Where a thumb strap is sewn to the wrist wrap of a therapy glove, the seam needs a reinforcement on top so that the thread does not tear through the strap. The strap is 30 mm wide with a half-round end. Measured from that end along the centreline, the seam is a rectangle 13 mm wide that runs from 12 to 36 mm, with one diagonal. The user tugs the strap by hand at every fitting, and the patch is in plain view and rubs on sleeves. The maker needs 40,000 a year.

The seam sets the size. Two millimetres of material outside a 13 × 24 mm stitch line gives a patch of 17 × 28 mm, which leaves 6.5 mm of strap showing at each side.

The corners are rounded to 3 mm, since square ones lift and catch on sleeves. At that radius the corner stitch still has 1.6 mm of material outside it.

It is a flat fabric cut 1 mm thick, thin enough to add little to the layers under the needle. A steel-rule die cuts it in one stroke. That leaves the edge raw, 2 mm from the thread, where a plain weave would fray back to the stitches under tugging and rubbing; the fabric must therefore be one that does not fray, such as a non-woven microfibre suede, which has no yarns to work loose and is alike on both faces. The shape is symmetrical both ways, so the sewer cannot place it the wrong way round.

The model, in build123d:

```python
"""Strap patch: a flat cut with round corners.

The origin is the middle of its underside, 24 mm from the half-round end of the strap; y runs along the strap, z up from it.
"""

from build123d import *

PATCH = (17, 28)
PATCH_T = 1
PATCH_R = 3


def pattern(corners):
    """A flat blank from its corners: (x, y), or (x, y, radius)."""
    with BuildSketch(mode=Mode.PRIVATE) as blank:
        with BuildLine():
            Polyline([c[:2] for c in corners], close=True)
        make_face()
        for x, y, radius in (c for c in corners if len(c) > 2):
            fillet(blank.vertices().sort_by_distance((x, y, 0))[0], radius)
    return blank.sketch


def rounded_corners(size, radius):
    return [(sx * size[0] / 2, sy * size[1] / 2, radius) for sx, sy in ((-1, -1), (1, -1), (1, 1), (-1, 1))]


size = PATCH
thickness = PATCH_T

with BuildPart() as patch:
    extrude(pattern(rounded_corners(size, PATCH_R)), amount=thickness)

result = patch.part
```
